A rinsing bath has a perforated polypropylene grid on which a wafer cassette stands. Two supports hold the grid off the bath's floor so that water can run under it to a central outlet, 90 mm across.

Datum: the centre of the floor, which is 20 mm thick polypropylene, 240 mm across and 250 mm front to back. The grid's underside lies 20 mm above the floor. It is 10 mm thick and held by four plastic M5 x 20 screws at ±110 mm across and ±80 mm front to back. A 25 mm filling pipe enters the floor 73 mm to the left and 88 mm to the rear; leave it free.

The cassette weighs 15 N. Polypropylene floats, so the grid also pulls up slightly. Everything is under pure water with traces of dilute chemicals, and no metal is allowed. Each bath takes two supports: 40 a year.

Each support is a bar, 20 mm wide, 200 mm long and 20 mm high, routed from the same 20 mm PP sheet as the bath's floor. The sheet's thickness gives the grid its height, so no face needs machining to size, and the bar welds straight to the floor.

Two M5 threads, 160 mm apart, run from the top down to a groove in the foot. The screws reach 10 mm into them, two diameters, ample for a grid that pulls up with less than 1 N. The open thread also leaves no blind pocket that a tap must clear. Without the grooves, though, the floor shuts the thread once the bar is welded down, and the 10 mm under each screw holds stale water that rinsing can't change. So each groove is 10 mm deep, up to the screw's end, and 6 mm wide, a little wider than the thread. It runs right across, so that either bar can stand either way round: the side wall shuts one end, and the other, left free of weld, lets the water out whenever the bath empties.

At 20 mm wide there is 7.5 mm of plastic either side of the thread. The bar lies against the bath's side wall, 14 mm clear of the filling pipe. It stops 25 mm short of the front and back walls, so water can drain round its ends.

The part in OpenSCAD (millimetres):

```openscad
// Grid rib. The origin is the middle of its foot, which stands 110 mm left or right of the centre of the bath's floor.

$fn = 96;

RINSER = [240, 250];  // inside
RINSER_Z = [680, 890];  // floor and weir
GRID_Z = 700;
GRID_RIB = [20, 200];
GRID_SCREW = [5, 20];  // polypropylene floats, so the grid is screwed down
GRID_SCREWS = [RINSER[0] - GRID_RIB[0], 160];
FOOT_GROOVE = [6, 10];  // width and depth; it drains the thread, which the floor would shut

module rib() {
    difference() {
        linear_extrude(height = GRID_Z - RINSER_Z[0])
            difference() {
                square(GRID_RIB, center = true);
                for (b = [-1, 1])
                    translate([0, b * GRID_SCREWS[1] / 2])
                        circle(d = GRID_SCREW[0]);
            }
        for (b = [-1, 1])  // grooves right across the foot
            translate([0, b * GRID_SCREWS[1] / 2, 0])
                cube([GRID_RIB[0] + 2, FOOT_GROOVE[0], 2 * FOOT_GROOVE[1]], center = true);
    }
}

rib();
```
